Everything that turns in this servo motor sits on one shaft. Stations count from the flange face, positive to the rear.
- Output: 22 h6 from -55 to -9; key 8 x 7 x 36, 4 deep, middle at -33; M6 end thread 20 deep.
- Seal for 25 mm, -5.7 to 1.3.
- Bearing 25 x 17 from 3, fixed both ways, with a DIN 471 clip in front.
- Rotor packs, bore 28 ±0.032 with a key tab 3.8 x 1.3, from 26 to 86, between two 2.5 mm plates of bore 27.99; never loose.
- Bearing 20 x 14 from 90.8.
- Brake hub, bore 17, from 105.3 to 117.3; key 5 x 5 x 10; DIN 471 clip behind.
- Rear end at 129: pilot 8 H7 and M6 for a magnet holder.
- Loads: 980 N radial at the key, 392 N axial, 28.65 Nm, 3,000 rpm.

The diameters fall away to both ends from one collar, so every piece slides on from its own side. The collar is 32 across, from 20 to 23.5. It stops the front bearing on one face and the rotor on the other.

C45 is enough. At the front clip's groove, 23.9 across, 980 N x 34.7 mm gives 25 MPa of bending, and the peak torque gives about 15 MPa of shear in the 22 mm end, at its keyway. The bar is turned, the keyways milled, the seal track hardened and all seats ground between centres. Both end holes have 60 degree seats for those centres.

The rotor seat is 28.04, which stays tight even on the largest pack bore. Its keyway is open to the rear, so the packs' tabs can enter. The bearing seats are 0.008 over size for a press fit. Both output and hub keyways lie on the same side and are cut in one setting.

The model, in build123d:

```python
"""Shaft."""

import math
from build123d import *

FLANGE_T = 12
HOUSING_L = 95
LEAD_IN = 0.5
PITCH = {2.5: 0.45, 3: 0.5, 4: 0.7, 5: 0.8, 6: 1}
FRONT_BEARING = (25, 62, 17, 11.1)  # 6305 C3, the fixed one
REAR_BEARING = (20, 47, 14, 7.94)  # 6204 C3, floating
FRONT_BEARING_AT = 3
FRONT_CLIP = dict(groove=23.9, slot=1.3, t=1.2, b=3, lug=4.4, hole=2, wide=4, gap=4.2)  # DIN 471 25 x 1.2
HUB_CLIP = dict(groove=16.2, slot=1.1, t=1, b=2.3, lug=3.8, hole=1.7, wide=3.4, gap=3.3)  # DIN 471 17 x 1
WAVE = dict(outer=46.6, inner=39.2, t=0.6, high=2.2)  # 3.94 high when free, 90 N as fitted
SHEET = 0.5
SHEETS = 120
STACK = SHEET * SHEETS
STACK_AT = 26
STACK_END = STACK_AT + STACK
CORE_BORE = 28
BALANCE_PLATE = (58, 2.5)  # the front one runs in the mouth of the bearing hub
SHAFT_D = 22
SHAFT_OUT = 55
SHOULDER_AT = -9
OUTPUT_KEY = (8, 7, 36, 4)  # width, height, length, depth of its way
OUTPUT_KEY_AT = -33
KEY_TIGHT = 0.03  # keyways P9
END_THREAD = (6, 20, 24)  # size, tapped, drilled
COLLAR_D = 32
CORE_SEAT_D = CORE_BORE + 0.04
CORE_KEYWAY = (4, 1.55)
REAR_SHOULDER_D = 24.5
JOURNAL_OVER = 0.008  # bearing seats, k5
HUB_SEAT_D = 17
HUB_KEY = (5, 5, 10, 3)
TAIL_D = 14
SHAFT_END = 129
TAIL_THREAD = (6, 16, 18)
TAIL_PILOT = (8, 6.5)  # H7, centres the magnet holder: diameter, depth
REAR_AT = FLANGE_T + HOUSING_L
REAR_BEARING_AT = REAR_AT - WAVE["high"] - REAR_BEARING[2]
BRAKE_HUB = (26, 33, 12)  # across flats, across corners, length
BRAKE_HUB_AT = 105.3


def outline(points, plane=Plane.XY):
    """A face through corners (x, y) or (x, y, radius)."""
    with BuildSketch(plane) as sketch:
        with BuildLine():
            Polyline(*[p[:2] for p in points], close=True)
        make_face()
        for x, y, radius in (p for p in points if len(p) == 3):
            fillet(sketch.vertices().sort_by_distance((x, y, 0))[0], radius)
    return sketch.sketch


def half_section(points):
    """The same with corners (radius, z), to be revolved about z."""
    return outline(points, Plane.XZ)


def groove_cut(floor, mouth, start, width):
    return half_section([(floor, start), (mouth, start), (mouth, start + width), (floor, start + width)])


BORE_CLIP_AT = FRONT_BEARING_AT + FRONT_BEARING[2]
CORE_SEAT_AT = STACK_AT - BALANCE_PLATE[1]
CORE_SEAT_END = STACK_END + BALANCE_PLATE[1]
HUB_CLIP_AT = BRAKE_HUB_AT + BRAKE_HUB[2]
HUB_KEY_AT = BRAKE_HUB_AT + BRAKE_HUB[2] / 2
SHAFT_FRONT = [(SHAFT_D, -SHAFT_OUT, 1), (FRONT_BEARING[0] + JOURNAL_OVER, SHOULDER_AT, 1), (COLLAR_D, BORE_CLIP_AT, 0.3)]
SHAFT_REAR = [
    (TAIL_D, SHAFT_END, LEAD_IN), (HUB_SEAT_D - 0.02, HUB_CLIP_AT + 3, LEAD_IN), (REAR_BEARING[0] + JOURNAL_OVER, BRAKE_HUB_AT, LEAD_IN),
    (REAR_SHOULDER_D, REAR_BEARING_AT, 0.3), (CORE_SEAT_D, CORE_SEAT_END + 1, LEAD_IN), (COLLAR_D, CORE_SEAT_AT, 0.3),
]
SHAFT_GROOVES = [(FRONT_CLIP, FRONT_BEARING_AT - FRONT_CLIP["slot"]), (HUB_CLIP, HUB_CLIP_AT)]


def stepped(steps, way):
    """The contour of a row of steps, from the end of the shaft inward."""
    points = []
    for k, (d, z, edge) in enumerate(steps):
        if k:
            points.append((steps[k - 1][0] / 2, z))
        points += [(d / 2 - edge, z), (d / 2, z + way * edge)]
    return points


CENTRE_SEAT = 0.7  # a side


def end_hole(face, way, size, tapped, drilled, pilot=None):
    """A tapped hole in the end of the shaft, with the 60 degree seat for a centre, and a pilot bore if it has one."""
    core, mouth = (size - PITCH[size]) / 2, (pilot[0] if pilot else size) / 2
    bore = [(mouth, pilot[1]), (size / 2, pilot[1])] if pilot else []
    section = [(mouth + CENTRE_SEAT, 0), (mouth, CENTRE_SEAT * math.sqrt(3)), *bore, (size / 2, tapped), (core, tapped), (core, drilled), (0, drilled + 0.6 * core)]
    return [(r, face + way * depth) for r, depth in section]


with BuildPart() as shaft:
    revolve(half_section([*end_hole(-SHAFT_OUT, 1, *END_THREAD)[::-1], *stepped(SHAFT_FRONT, 1), *stepped(SHAFT_REAR, -1)[::-1], *end_hole(SHAFT_END, -1, *TAIL_THREAD, TAIL_PILOT)]), Axis.Z)
    for clip, start in SHAFT_GROOVES:
        revolve(groove_cut(clip["groove"] / 2, COLLAR_D, start, clip["slot"]), Axis.Z, mode=Mode.SUBTRACT)
    for d, (width, _, length, depth), middle in ((SHAFT_D, OUTPUT_KEY, OUTPUT_KEY_AT), (HUB_SEAT_D, HUB_KEY, HUB_KEY_AT)):
        with BuildSketch(Plane.YZ.offset(d / 2 - depth)):
            with Locations((0, middle)):
                SlotOverall(length, width - KEY_TIGHT, rotation=90)
        extrude(amount=depth + 1, mode=Mode.SUBTRACT)
    with BuildSketch(Plane.YZ.offset(CORE_BORE / 2 - CORE_KEYWAY[1])):  # for the tabs of the laminations, open to the rear
        with Locations((0, (STACK_AT + REAR_BEARING_AT) / 2)):
            SlotCenterToCenter(REAR_BEARING_AT - STACK_AT, CORE_KEYWAY[0], rotation=90)
    extrude(amount=CORE_KEYWAY[1] + 1, mode=Mode.SUBTRACT)

result = shaft.part
```
